Inside the channel of a firestop collar, this strip must produce at least 0.9 litres of char in a fire and lie flat and inert at up to 54 °C until then. Measured from the collar's end face (x) and front (y), the channel's flat floor runs from y=4.5 to y=76.25 mm and ends at x=271.5, an end strip's face stands at x=9.5, and another strip slides past 6 mm above the floor. Two M3 studs rise at x=46 and x=252.5 on y=40.75, the first with a 22 mm washer on this piece and the second with one beyond the sliding strip, a nut of 8.7 mm diameter reaches y=5 at x=252.5, and hooks 14 × 1.5 mm come 3 mm through the floor at y=70 and x=104.9, 155.7, 206.5 and 257.3; the yearly need is 4,000.

Only a swelling material gives 0.9 litres from a 6 mm space. I choose graphite-filled CR rubber sheet that starts at about 121 °C. The strip is 262 × 71.75 × 6 mm, or 109 cm³ after its cut-outs, so tenfold swelling would give 1.09 litres. That factor needs a test.

It covers the whole flat floor and stops where the bends begin. A steel-rule die cuts it from adhesive-backed sheet in one stroke.

The hook notches are 16 mm wide and run out through the rear edge. Closed holes would leave a strip about 4 mm wide there, easily torn. A shallow notch in the front edge clears the nut.

The stud holes are 8 mm, which suits the die and leaves the 22 mm washer at x=46 a ring of rubber 7 mm wide to bear on once the adhesive has burnt. At x=252.5 the sliding strip is held down over this one.

CAD program (OpenSCAD, mm):

```openscad
// Channel lining.

$fn = 96;

WIDTH = 413;
DEPTH = 81.5;
SIZE_STEP = 50.8;  // the same steel is set for 12, 14, 16 and 18 in trays
T = 1.5;
BEND_R = 1.5;
PLAY = 0.5;  // between the webs of channel and rail, for coat and bends
LIP_PLAY = 0.75;  // between their rear lips
BEND = BEND_R + T;
CLIP_L = 16;  // the hooks' slots in channel and rail, which line up at every tray size
CLIP_W = 2.5;
CLIP_Y = 70;
CLIP_XS = [for (i = [-2:1]) WIDTH / 2 + i * SIZE_STEP];
CHANNEL_L = 271.5;
CHANNEL_Y = DEPTH - T - LIP_PLAY;
NUT_D = 8.7;
SLIDE_X = 160.5;
LINING_T = 6;
LINING_Y = T + BEND;
LINING_HOLE = 8;
END_LINING_T = LINING_T + T + PLAY;
LINING_W = CHANNEL_Y - BEND - LINING_Y;
LINING_X = T + END_LINING_T;
PACKER_X = 46;
CHANNEL_STUD_XS = [PACKER_X, WIDTH - SLIDE_X];

linear_extrude(LINING_T)
    difference() {
        translate([LINING_X, LINING_Y])
            square([CHANNEL_L - LINING_X, LINING_W]);
        translate([WIDTH - SLIDE_X, LINING_Y])
            square([NUT_D + 2 * T, 2 * BEND], center = true);  // room for the slide nut
        for (x = CLIP_XS)
            translate([x - CLIP_L / 2, CLIP_Y - CLIP_W])
                square([CLIP_L, DEPTH - CLIP_Y]);  // room for the hooks
        for (x = CHANNEL_STUD_XS)
            translate([x, DEPTH / 2])
                circle(d = LINING_HOLE);
    }
```
